This is the fixed part of a small outrunner motor that drives a drone propeller; 2,000 a year. Heights count from its mounting face.

Below: an arm with three M3 screws, 90° apart on a 16 mm circle, which reach up to 4 mm in. The fourth place, one of the two away from the leads, has no screw; on half of the arms it is the left one, on the other half the right one. Inside: two bearings, 4 x 9 x 4 mm, the lower from 2.6 to 6.6 and the upper from 10.6 to 14.6. Press only their outer rings. Outside: a wound stator with a 10.6 mm bore, glued on from 6.6 to 13.6. Its coils hang down to 5.0, and three leads leave sideways at height 3, midway between two screws. The rotor's rim turns above 5.2, outside 22 mm diameter. A screw head and 6 mm washer on the shaft's end turn inside the lower opening.

The propeller pulls the shaft up with 14.6 N, which enters through the lower bearing. Torque is 0.17 N m. Expect dust and hard landings.

Both bearings and the stator must share one axis, so this is a turned part, with the feet milled afterwards. The walls are thin, so I choose 7075-T6.

The tube is 10.56 mm outside, which leaves a glue line in the stator. The bearing seats are 8.99 mm, a light press on the outer rings, with a wall of 0.79 mm round the upper one. Between them the bore narrows to 8 mm. The lower bearing pushes up against that shoulder: 14.6 N on 13 mm² is 1.1 MPa.

A hub of 11.8 mm diameter ends at height 6.6 and sets the stator's position. Four feet, 4 mm high, reach out to the 16 mm circle, each with 1.1 mm of metal round its M3 thread. They stay 1 mm below the coils and leave room between them for the leads. The thread goes right through, so the full 4 mm is usable. Three feet take a screw; with the fourth, the same part fits both kinds of arm. The part is anodised against the weather.

The part in CadQuery (millimetres):

```python
"""Motor base. Four tapped feet round a tube that holds the bearings inside and the stator outside."""

import math
import cadquery as cq

MOTOR_PCD = 16  # M3 on a 16 mm circle, the motor standard of the 22 mm class
FOOT_H, FOOT_R, FOOT_BLEND, BASE_HUB_D = 4, 2.6, 1.6, 11.8
TUBE_D, TUBE_TOP = 10.6, 14.6
BEARING_W = 4
BEARING_SEAT, BEARING_SHOULDER, LOWER_BEARING = 8.99, 8, 2.6  # only the outer rings are pressed
UPPER_BEARING = TUBE_TOP - BEARING_W
STATOR_Z = 6.6
GLUE = 0.04  # bond line, on the diameter
LEAD_IN = 0.3


def polar(radius, degrees):
    return radius * math.cos(math.radians(degrees)), radius * math.sin(math.radians(degrees))


def turned(profile):
    """A body of revolution about z from (radius, z) corners."""
    return cq.Workplane("XZ").polyline(profile).close().revolve(360, (0, 0, 0), (0, 1, 0))


FOOT_HOLES = [polar(MOTOR_PCD / 2, 45 + 90 * k) for k in range(4)]

c, seat, web, tube = LEAD_IN, BEARING_SEAT / 2, BEARING_SHOULDER / 2, (TUBE_D - GLUE) / 2

feet = cq.Workplane("XY").circle(BASE_HUB_D / 2).extrude(FOOT_H)
for angle in (45, -45):
    feet = feet.union(cq.Workplane("XY").slot2D(MOTOR_PCD + 2 * FOOT_R, 2 * FOOT_R, angle).extrude(FOOT_H))
feet = (
    feet.edges("|Z")
    .filter(lambda e: abs(math.hypot(e.Center().x, e.Center().y) - BASE_HUB_D / 2) < 0.01 and abs(e.Center().y) > 0.01)
    .fillet(FOOT_BLEND)
    .cut(cq.Workplane("XY").pushPoints(FOOT_HOLES).circle(3 / 2).extrude(FOOT_H))  # M3
)

base = feet.union(
    turned([(0, FOOT_H), (BASE_HUB_D / 2, FOOT_H), (BASE_HUB_D / 2, STATOR_Z), (tube, STATOR_Z), (tube, TUBE_TOP - c), (tube - c, TUBE_TOP), (0, TUBE_TOP)])
).cut(
    turned([(0, 0), (seat + c, 0), (seat, c), (seat, LOWER_BEARING + BEARING_W), (web, LOWER_BEARING + BEARING_W), (web, UPPER_BEARING),
            (seat, UPPER_BEARING), (seat, TUBE_TOP - c / 2), (seat + c / 2, TUBE_TOP), (0, TUBE_TOP)])
)

result = base
```
